Each tipping bait hopper hangs on a stainless tube, 8 mm outside and 6 mm inside. A drive shaft carries its fore end. We need the fixed pivot for the aft end.

Measured aft from the tube's end face:

- 3.8 mm: face of the deck's well wall, 2.3 thick, with an 8.2 hole.
- 6.2 to 14.2 mm: a plastic block behind that wall, also with an 8.2 hole, which holds the pivot.

The tube turns through 100 degrees in one to two seconds, a few dozen times a day at most. The pivot's share of hopper and bait is about 6 N. It must also limit the tube's aft movement while leaving slight end play. Lake water and grit reach it. Two per boat make 600 a year.

A stepped pin does both jobs: the thin end carries the tube, and the shoulder stops it. It is turned from 8 mm stainless 303 bar, which cuts easily and stands fresh water. The body keeps the bar's diameter, so only the nose and edges need turning.

The nose is 5.7 in a 6 bore. That loose fit tolerates grit and a slightly misaligned tube. It is 12 mm long, and a taper at its tip helps the tube on.

The load hardly matters: 6 N at mid-length gives 6 x 6 / 18.2 = 2 MPa at the shoulder.

The 14 mm body ends flush with the back of the block, in which it is bonded. Its shoulder stands 0.2 from the tube's end. A shim sets that gap while the glue cures, so the printed block's length need not be exact.

CAD program (FreeCAD, mm):

```python
"""Pivot pin. Its shoulder is on z = 0, 0.2 aft of the tube's end face; z points forward, into the tube."""

import FreeCAD as App
import Part
from FreeCAD import Vector

CHAMFER = 0.4
ROD_D = 8
PIN_D, PIN_L, PIN_BODY_L = 5.7, 12, 14


def turned(*profile):
    """A round piece from its half section (r, z)."""
    points = [Vector(r, 0, z) for r, z in profile]
    face = Part.Face(Part.makePolygon(points + points[:1]))
    return face.revolve(Vector(0, 0, 0), Vector(0, 0, 1), 360)


def pivot_pin_profile():
    return [(ROD_D / 2, -PIN_BODY_L), (ROD_D / 2, -CHAMFER), (ROD_D / 2 - CHAMFER, 0), (PIN_D / 2, 0), (PIN_D / 2, PIN_L - 2 * CHAMFER), (PIN_D / 2 - 2 * CHAMFER, PIN_L)]


result = turned((0, -PIN_BODY_L), *pivot_pin_profile(), (0, PIN_L))
Part.show(result)
```
